- The stiff backing inside a short rubber safety bumper on a vehicle's rear corner. 400 a year.
- Datum: the middle of the bumper's back face.
- Rubber: a hollow D profile, 22 high inside. Its back has two lips 3 thick, with a slot 10 high between them. The lips are to be gripped at 2.5, which a steel spacer on each fixing sets, 9 across and 2.5 long, between carrier and sheet.
- Lips and slot run from -24 to +30 along its length; beyond -24 the back is solid, 3 thick.
- An inner web lies 22 in front of the back face. It needs at least 10 of free travel before it strikes anything.
- The sheet behind has clearance holes for M5 at ±14. A switch lead leaves at the middle through a sleeve that needs a 7 mm hole.
- Worst push: 380 N, the vehicle's full thrust.
- Floor dirt, some damp from mopping.

The carrier must slide into the hollow, grip both lips and not bend between its two fixings. I cut it by laser from 5 mm S235, 46 x 19, and zinc plate it against damp.

At 19 high it overlaps each lip by 4.5 mm and still slides freely in the 22 mm hollow. At 46 long it ends 1 mm short of the solid back.

With 380 N in the middle of a 28 mm span, the moment is 380 x 28/4 = 2.7 Nm. At the lead hole 12 mm of width is left, so the stress is about 53 MPa. Its front face lies 7.5 mm from the bumper's back, which leaves the web 14.5 mm of travel.

The 5 mm holes at ±14 take press-in studs, so the bumper goes on as one unit and needs nuts only from behind.

The part in build123d (millimetres):

```python
"""Corner carrier. z = 0 is its own back face, 2.5 in front of the bumper's back face; z runs toward the web."""

from build123d import *

SMALL_GROMMET = (7, 4)
CARRIER = (330, 19, 5)
SHORT_CARRIER = 46
SHORT_STUDS = (-14, 14)


def circles(points, d):
    """A sketch of like holes."""
    with BuildSketch() as holes:
        with Locations(*points):
            Circle(d / 2)
    return holes.sketch


length = SHORT_CARRIER
studs = SHORT_STUDS
lead_x = 0

with BuildPart() as carrier:
    with BuildSketch():
        RectangleRounded(length, CARRIER[1], 3)
        add(circles([(x, 0) for x in studs], 5), mode=Mode.SUBTRACT)
        add(circles([(lead_x, 0)], SMALL_GROMMET[0]), mode=Mode.SUBTRACT)
    extrude(amount=CARRIER[2])

result = carrier.part
```
